Water must not creep into a wheel motor through its hollow shaft, and a tug on the leads outside must not reach the solder joints inside. One part should do both jobs.

The bore is 10 mm, plain, with a 0.3 mm chamfer at its mouth. Four round leads run along it: a signal cable of 4 mm with its centre 2.2 mm from the bore's axis at 0°, and three phase leads of 2.4 mm at radius 3 mm and 115°, 180° and 245°. The part goes in from the mouth, by hand, with the leads already through it, and sits 12 mm deep. There is more than 30 mm of free bore beyond. Splash protection is IP54, from -20 to +40 °C outside, with some grease about. We need 20,000 a year.

The seal comes from squeeze, so this is a plain rubber plug, larger than its bore and with holes smaller than the leads. It is 10.4 mm across for the 10 mm bore, and each hole is 0.2 mm under its lead: 3.8 mm and three of 2.2 mm. In place, its section shrinks from 62 to 52 mm², about a sixth, which is firm but can still be pushed in by hand.

The holes follow the leads' given places. That leaves 1 mm of rubber between phase leads and 1.1 mm outside every hole, so no web is thin enough to tear.

A length of 8 mm gives the leads some grip, but too little for a tug. Rubber of 60 to 70 Shore A, squeezed this far, presses with about 0.9 MPa; at a dry friction of 0.5 that holds one phase lead to 0.9 × π × 2.4 × 8 × 0.5 = 27 N, and grease lowers it. A hand can pull 100 N, so the plug alone would seal but not guard the solder joints. It therefore also serves as the floor for polyurethane resin, which fills the 12 mm of bore outside it: one part and 0.6 ml of resin, where the brief asks for one part. At 1.5 MPa of bond, the 90 mm² round a phase lead hold about 135 N, and the 377 mm² of bore wall about 565 N, more than all four leads pulled at 100 N each. A pull test on each lead must confirm the bond.

The resin is poured with the bore's mouth upward, once the leads are fastened inside and drawn to length, and the bore is wiped free of grease first. Held straight, every lead has at least 0.8 mm round it for the resin to run down. The leads' designer is asked for PVC or PUR jackets, as the resin does not hold on silicone or PTFE. They are roughened only where the resin lies, so that the plug still seals on smooth jackets. A damaged lead can then be replaced only by drilling out the resin.
 The leading end has a 0.4 mm chamfer to enter the bore. NBR stands grease and this cold. It is pressed in a shut mould with four pins for the holes.

The model, in FreeCAD:

```python
"""Cable grommet. Seals the bore and grips the four leads, squeezed by a sixth of its section.

Resin poured on its outer end, at Z0, holds the leads against a tug.
"""

import math

import FreeCAD as App
import Part
from FreeCAD import Vector

BORE_D = 10
PHASE_D = 2.4
PHASE_R = 3
PHASE_SPREAD = 65
SIGNAL_D, SIGNAL_R = 4, 2.2
GROMMET_L = 8
GROMMET_OVER = 0.4
GROMMET_UNDER = 0.2


def hole(diameter, x, y):
    return Part.makeCylinder(diameter / 2, GROMMET_L + 2, Vector(x, y, -1))


grommet = Part.makeCylinder((BORE_D + GROMMET_OVER) / 2, GROMMET_L)
top = [e for e in grommet.Edges if e.CenterOfMass.z > GROMMET_L - 0.01]
grommet = grommet.makeChamfer(0.4, top)

holes = [hole(SIGNAL_D - GROMMET_UNDER, SIGNAL_R, 0)]
for angle in (180 - PHASE_SPREAD, 180, 180 + PHASE_SPREAD):
    a = math.radians(angle)
    holes.append(hole(PHASE_D - GROMMET_UNDER, PHASE_R * math.cos(a), PHASE_R * math.sin(a)))

result = grommet.cut(holes)
Part.show(result)
```
